A hand-tilted drone camera needs a rear half for its housing. Datum: tilt axis x, with "behind" measured away from the lens, mm.

1. The front half meets it on the plane through the axis: a drum of radius 5.5 and width 12.9, narrowing to 12.5 at its rim, with pivot pins 3 across ending at x ±8.8. The outsides must match.
2. The front half has two holes, 1.15 across and 2 deep, at x ±5.1, 3.1 above the axis.
3. The camera module, 7.5 square, reaches 1 behind the axis.
4. Its ribbon, 6 wide and 0.3 thick, leaves to the rear 2.6 above the axis.
5. A fixed bar stands behind the axis, from 1 above it to 3.7 below. Its face is 5.72 away at the axis's height and 5.77 at its lower edge. The camera must stop on it when tilted 45° down, and clear it until then.
6. The two halves are cemented. 100,000 a year.

This half is a moulded ABS shell with walls of about 1 mm. It continues the drum and the half-round pivot pins, so the cemented halves turn as one. The hollow gives the module and the bend of its ribbon room.

Two pins, 1.6 mm long and tapering from 1.1 to 1.06 mm, enter the front half's holes with 0.05 mm of play at the root and line up the pivots before the cement sets. Each stands on a thicker root inside the drum.

The ribbon leaves through a slot at least 6.4 × 1.2 mm, cut straight to the rear so that the core can form it.

The tilt stop is a lug 4 mm wide under the drum. Its corner is 6.4 mm from the axis, against the drum's 5.5. At 45° that corner swings round to meet the bar about 2.8 mm below the axis. Until then the drum passes the bar with about 0.2 mm to spare.

The part in CadQuery (millimetres):

```python
"""Camera back. The tilt axis is x; z points behind, away from the lens, and y points down."""

import math
import cadquery as cq

WALL = 1.0
FINE_DRAFT = 0.8  # ribs, bosses and bores
LEAD_IN = 0.3
PIVOT_Y = -57  # this and BRIDGE_Y are places along the drone, whose own y points behind
PIVOT_D = 3
PIVOT_END = 8.8
TILT = 45
CAMERA_R = 5.5
CAMERA_HALF = 6.45
CAMERA_DOWELS = (5.1, 3.1)
CAMERA_DOWEL = 1.1
RIBBON_W, RIBBON_UP = 6, 2.6
BRIDGE_Y = -50.65
BRIDGE_T = 1.15
LUG_R = 6.4


def rise(angle):
    return math.tan(math.radians(angle))


def polar(radius, angle):
    return radius * math.cos(math.radians(angle)), radius * math.sin(math.radians(angle))


def cone(d, start, other, end):
    """A cone on the z axis, d across at its start and other at its end."""
    return cq.Solid.makeCone(d / 2, other / 2, abs(end - start), cq.Vector(0, 0, start), cq.Vector(0, 0, math.copysign(1, end - start)))


def post(d, root, tip):
    """A drafted boss or bore on the z axis, d across at its tip and wider toward its root."""
    return cone(d + 2 * abs(tip - root) * rise(FINE_DRAFT), root, d, tip)


def dowel(d, root, tip):
    """A drafted pin on the z axis, with a lead-in at its tip."""
    shoulder = tip - math.copysign(LEAD_IN, tip - root)
    return post(d, root, shoulder).fuse(cone(d, shoulder, d - 2 * LEAD_IN, tip))


def rib(x, y, root, tip, at):
    """A drafted rib or slot centred on y = at, x by y at its tip and thicker toward its root."""
    more = 2 * abs(tip - root) * rise(FINE_DRAFT)
    return (
        cq.Workplane("XY", origin=(0, at, root))
        .rect(x + more, y + more)
        .workplane(offset=tip - root)
        .rect(x, y)
        .loft(ruled=True)
    )


def half_turn(points):
    """The profile and its mirror image, turned half around the tilt axis on the side that z points to."""
    outline = points + [(-x, y) for x, y in reversed(points)]
    return cq.Workplane("XY").polyline(outline).close().revolve(180, (0, 0, 0), (1, 0, 0))


def camera_half():
    """Half of the camera's drum with half of each pivot pin, on the side that z points to."""
    return half_turn([(PIVOT_END, 0), (PIVOT_END, PIVOT_D / 2 - 0.3), (PIVOT_END - 0.3, PIVOT_D / 2), (CAMERA_HALF, PIVOT_D / 2),
                      (CAMERA_HALF, PIVOT_D / 2 + 1), (CAMERA_HALF - 0.2, CAMERA_R)])


def make_camera_back():
    behind, under = polar(LUG_R, TILT + math.degrees(math.acos((BRIDGE_Y - BRIDGE_T / 2 - 0.03 - PIVOT_Y) / LUG_R)))
    dowels = cq.Workplane("XY").pushPoints([(s * CAMERA_DOWELS[0], -CAMERA_DOWELS[1]) for s in (1, -1)])
    boss = post(CAMERA_DOWEL + 0.8, CAMERA_R, 0)
    pin = dowel(CAMERA_DOWEL - 0.04, 0, -1.6)

    room = half_turn([(CAMERA_HALF - WALL, 0), (CAMERA_HALF - WALL - 0.2, CAMERA_R - WALL)])
    room = room.cut(dowels.eachpoint(lambda loc: boss.moved(loc)))

    return (
        camera_half()
        .cut(room)
        .union(dowels.eachpoint(lambda loc: pin.moved(loc)))
        .union(rib(4, 1.4, 0, behind, under - 0.7))
        .cut(rib(RIBBON_W + 0.4, 1.2, 0, CAMERA_R + 1, -RIBBON_UP))
    )


result = make_camera_back()
```
